The powered lid of a sidewalk robot's food bin needs sloping white sides that join its flat top to the body below. Heights are from the ground, x and y from the robot's centre, rear at +y. The body's outline is 464 x 600 with R66 corners, and the lid's foot sinks into a foam seal there at 498.5; the black top panel, 334 wide with its rear edge at y 250 and R53 corners, lies on the part at 569. An aluminium backbone 248 wide, from y −80 to 222, is bonded under that panel and must reach it, while a fixed hood of the same slope stands in front of a 1.5 mm seam. The seam is centred on y −60 at the sides and steps forward to y −93 across the middle, round a tongue of the top panel that is 232 wide at its tip and covers the backbone's front. The hood ends 4 mm short of the seam, and a rubber safety edge fills that space: it stops the closing lid on a finger. The lid swings through 85°, the latch pulls it onto the seal with about 124 N, and it lives outdoors in sun and rain; 100 are needed a year.

The slopes on both sides of the seam have to line up, so this part and the fixed hood are formed as one piece of 3 mm ASA over one mould and then parted. The cut lies at y −59.25, half the seam's gap behind its middle.

From the foot at 498.5 the walls lean in by 64 mm at the sides and 49 mm at the rear over 70.5 mm of height, which is ample draft. A 7 mm blend leads into the flat rim at 569. There an opening 260 wide, ending at y 228, lets the backbone through with 6 mm to spare at each side and at the rear. What remains is a bonding rim about 35 mm wide at the sides. The shell is then a U of sloping wall, open at the front; the top panel bonded to it, with the backbone under that, gives the stiffness that carries the latch's pull.

CAD program (CadQuery, mm):

```python
"""Lid shell."""

import math
import cadquery as cq

HALF_W, HALF_L = 232, 300
WALL = 3
SEAM_Z = 497
BODY_R = 66
SEAM_GAP, ROOF_Z, ROOF_HALF_W, ROOF_FRONT, ROOF_REAR, ROOF_R = 1.5, 572, 168, -221, 251, 54
SHELL_TOP_Z = ROOF_Z - WALL
LID_SEAM_Y = -60
TONGUE_Y = -93
LID_PLATE_HALF_W = 124
LID_PLATE_Y = (-80, 222)


def rounded(z, half_w, front, rear, r):
    sketch = cq.Sketch().rect(2 * half_w, rear - front).vertices().fillet(r).reset()
    return sketch.moved(cq.Location((0, (front + rear) / 2, z)))


def shoulder_form(wall=0, below=0):
    """Hood and lid as one: slopes from the seam up to the roof."""
    foot, top = SEAM_Z + SEAM_GAP, SHELL_TOP_Z
    ends = [(HALF_W, ROOF_HALF_W), (HALF_L, -ROOF_FRONT), (HALF_L, ROOF_REAR)]
    rows = []
    for z in (foot - below, top - wall):
        share = (z - foot) / (top - foot)
        w, front, rear = (a + (b - a) * share - wall * math.hypot(1, (a - b) / (top - foot)) for a, b in ends)
        rows.append((z, w, -front, rear, BODY_R + (ROOF_R - BODY_R) * share - 0.8 * wall))
    return (
        cq.Workplane("XY")
        .placeSketch(*[rounded(*row) for row in rows])
        .loft(ruled=True)
        .faces(">Z")
        .edges()
        .fillet(7 - wall)
    )


def lid_opening():
    return (
        cq.Workplane("XY")
        .placeSketch(rounded(SHELL_TOP_Z - 10, LID_PLATE_HALF_W + 6, TONGUE_Y, LID_PLATE_Y[1] + 6, 16))
        .extrude(ROOF_Z - SHELL_TOP_Z + 10)
    )


def make_lid_shell():
    # everything in front of the lid seam
    hood = (
        cq.Workplane("XZ", origin=(0, LID_SEAM_Y + SEAM_GAP / 2, 0))
        .rect(3 * HALF_W, 3 * ROOF_Z)
        .extrude(2 * HALF_L)
    )
    return shoulder_form().cut(shoulder_form(WALL, 2)).cut(hood).cut(lid_opening())


result = make_lid_shell()
```
